The encoder of a servo motor rides on the shaft's tail, which may run out by 0.05 mm. Its case must not turn, but must be free to follow that runout and small errors of height. This part joins case and housing.

Datum: the shaft's axis.

- Encoder: two feet with M3 threads at (±19, 0), on one side of the part.
- Housing: two posts with M3 threads at (0, ±31), on the other side, in the same plane.
- Encoder hub, 12 mm in diameter, turns in the middle.
- Plugs limit the room toward +x to 26 mm; another post, about 9.5 mm wide, stands at (13, -30.5).
- Side force on the encoder: under 5 N.
- Up to 3,500 rpm, endless cycles, about 110 °C. 5,000 a year.

The case needs freedom along x and y but none in rotation. Two pairs of parallel arms in one flat sheet give that: the arms at x = ±24 mm carry the encoder's feet and bend along x, and those at y = ±24 mm carry the housing's ears and bend along y.

Each arm is 0.8 mm wide and bends over 13 mm on either side of its neck. In 0.3 mm strip, one half has 12 x 193,000 x 0.0128 / 13³ = 13.5 N/mm, and the four halves of a pair 54 N/mm. A runout of 0.05 mm then puts 2.7 N on the encoder. The stress is 3 x 193,000 x 0.8 x 0.05 / 13² = 137 MPa, low for hard 301 strip. Across its plane the thin sheet yields easily, which takes up errors of height.

The feet lie inside the windows, so the part is only 48.8 mm wide in x. A 16 mm bore clears the hub. A progressive die punches it from hard strip.

The model, in CadQuery:

```python
"""Tether. A cross flexure, stiff only against turning: the arms that carry the encoder's feet give along x, those at the ears along y (54 N/mm a pair, fillets left out), and all along the axis."""

from math import cos, dist, radians, sin
import cadquery as cq

COVER_HOLE = 3.4
TETHER_T, TETHER_BORE, TETHER_EAR, TETHER_FOOT, TETHER_EAR_W, TETHER_FOOT_W = 0.3, 16, 31, 19, 9, 7
ARM_AT, ARM_W, ARM_END, ARM_ROOT, ARM_NECK, TETHER_HUB = 24, 0.8, 14.5, 2, 3, (12.5, 8.5)


def polar(r, angle):
    return r * cos(radians(angle)), r * sin(radians(angle))


def turned(corner, angle):
    """A corner (x, y, ...) turned about the axis."""
    (x, y, *rest), (c, s) = corner, polar(1, angle)
    return (x * c - y * s, x * s + y * c, *rest)


def mirrored(corners):
    """The same run of corners on the other side of the x axis, backward."""
    return [(x, -y, *rest) for x, y, *rest in corners[::-1]]


QUARTERS = (0, 90, 180, 270)
TETHER_EARS = [(0, TETHER_EAR), (0, -TETHER_EAR)]
TETHER_FEET = [(TETHER_FOOT, 0), (-TETHER_FOOT, 0)]


def outline(corners):
    """A wire through corners (x, y), rounded where a third number gives a radius."""
    area = sum(a[0] * b[1] - a[1] * b[0] for a, b in zip(corners, [*corners[1:], corners[0]]))
    points = [c[:2] for c in (corners if area > 0 else corners[::-1])]
    face = cq.Face.makeFromWires(cq.Wire.makePolygon(points, close=True))
    for r in sorted({c[2] for c in corners if len(c) > 2}):
        face = face.fillet2D(r, [v for v in face.Vertices() if any(c[2:] == (r,) and dist(c[:2], (v.X, v.Y)) < 1e-6 for c in corners)])
    return face.outerWire()


def tether_corners():
    """The blank, and a window inside each of its four arms."""
    inner, outer, neck, ear, foot = ARM_AT - ARM_W / 2, ARM_AT + ARM_W / 2, ARM_NECK / 2, TETHER_EAR_W / 2, TETHER_FOOT_W / 2
    side, window = [(outer, ARM_END + ARM_ROOT, 2)], [(*TETHER_HUB, 1.5), (inner, ARM_END, 0.8)]
    with_ear = [(TETHER_EAR + ear, ear, ear - 0.1), (TETHER_EAR - ear, ear, 2), (TETHER_EAR - ear, neck, 0.8), (outer, neck, 0.8), *side]
    with_foot = [*window, (inner, neck, 0.5), (TETHER_FOOT + foot, neck, 0.5), (TETHER_FOOT + foot, foot, 1.2), (TETHER_FOOT - foot, foot, foot - 0.1)]
    blank = [turned(c, a) for a, half in zip(QUARTERS, 2 * [side, with_ear]) for c in [*mirrored(half), *half]]
    return blank, [[turned(c, a) for c in [*half, *mirrored(half)]] for a, half in zip(QUARTERS, 2 * [with_foot, window])]


blank, windows = tether_corners()
result = (
    cq.Workplane("XY")
    .newObject([outline(corners) for corners in [blank, *windows]])
    .toPending()
    .pushPoints([(0, 0)])
    .circle(TETHER_BORE / 2)
    .pushPoints([*TETHER_EARS, *TETHER_FEET])
    .circle(COVER_HOLE / 2)
    .extrude(TETHER_T)
)
```
